The arm carries one driven wheel of a transfer cart, and swings 2.8 degrees up and 3.2 down. Origin: the wheel's axle, on the face where the gear reducer seats; x to the cart's end, z outboard.

- Reducer, on the inboard side: pilot 130 mm, 14 long; four M12 x 30 screws on a 165 circle through its 15 mm flange.
- Hinge sleeve, 50 mm outside, 110 long, at x = -180. Its outboard end is at z = 28.
- Spring pad, 15 thick and 90 wide, at x = 150 on the inboard face, centred on axle height.
- The wheel, 305 across, begins at z = 28. A fixed plate stands at x = -227, and the end skin at x = 251.

Loads: 4.65 kN up at the wheel (z = 106), 0.6 kN sideways at the floor, 2.54 kN down from the spring (z = -56). 120 a year.

Wheel and spring pull on opposite sides of the arm, so it is mainly twisted. About the middle of a 20 mm plate that is 4.65 x 96 + 2.54 x 66 + 0.6 x 152.5 = 705 N m. Between reducer and sleeve the plate is about 115 mm high, which gives some 50 MPa of shear. S355 carries that easily, and 20 mm leaves 8 mm to the wheel. It also gives the reducer's screws 15 mm of thread.

A flat laser-cut blank is the cheapest start. It is 164 mm high round the reducer's bore and tapers to both ends. The nose ends 38 mm past the hinge, 9 short of the fixed plate when level and 8 at the ends of the swing. The tail runs 20 mm past the spring pad, for its weld.

The sleeve feels the whole twist, so its hole is bevelled by 6 mm from both faces and can be welded deep on both sides. Welding pulls the plate, so the 130 mm pilot bore is milled afterwards.

The model, in FreeCAD:

```python
"""Swing arm."""

import math
import FreeCAD as App
import Part
from FreeCAD import Vector

ARM_T = 20
REDUCER_PILOT = 130
REDUCER_PCD = 165
HINGE_REACH, SPRING_REACH = 180, 150  # from the axle
ARM_H, ARM_FLAT, ARM_NOSE, ARM_END_H, ARM_R = 164, 160, 38, 56, 20
BOSS_D = 50
BOSS_BEVEL = 6  # the boss is welded all round from both sides, each bevel filled and capped by a fillet of 5: two throats of 7.8, in which the wheel's moment swings by 13 MPa
PAD_W = 90


def polar(radius, angle):
    return radius * math.cos(math.radians(angle)), radius * math.sin(math.radians(angle))


def circle_of(diameter, count, start=0):
    return [polar(diameter / 2, start + 360 * k / count) for k in range(count)]


nose, tail = -HINGE_REACH - ARM_NOSE, SPRING_REACH + PAD_W / 2 + ARM_R
upper = [(tail, ARM_END_H / 2), (ARM_FLAT / 2, ARM_H / 2), (-ARM_FLAT / 2, ARM_H / 2), (nose, ARM_END_H / 2 + 5)]
outline = upper + [(x, -y) for x, y in reversed(upper)]
points = [Vector(x, y, 0) for x, y in outline]
arm = Part.Face(Part.makePolygon(points + points[:1])).extrude(Vector(0, 0, ARM_T))
corners = [e for e in arm.Edges if abs(e.CenterOfMass.z - ARM_T / 2) < 1e-6]
arm = arm.makeFillet(ARM_R, corners)

arm = arm.cut(Part.makeCylinder(REDUCER_PILOT / 2, ARM_T + 2, Vector(0, 0, -1)))

# bevelled from both sides for welding
arm = arm.cut(Part.makeCylinder(BOSS_D / 2, ARM_T + 2, Vector(-HINGE_REACH, 0, -1)))
for z, direction in ((0, 1), (ARM_T, -1)):
    arm = arm.cut(Part.makeCone(BOSS_D / 2 + BOSS_BEVEL, BOSS_D / 2, BOSS_BEVEL,
                                Vector(-HINGE_REACH, 0, z), Vector(0, 0, direction)))

for x, y in circle_of(REDUCER_PCD, 4, 45):
    arm = arm.cut(Part.makeCylinder(12 / 2, ARM_T + 2, Vector(x, y, -1)))

result = arm
Part.show(result)
```
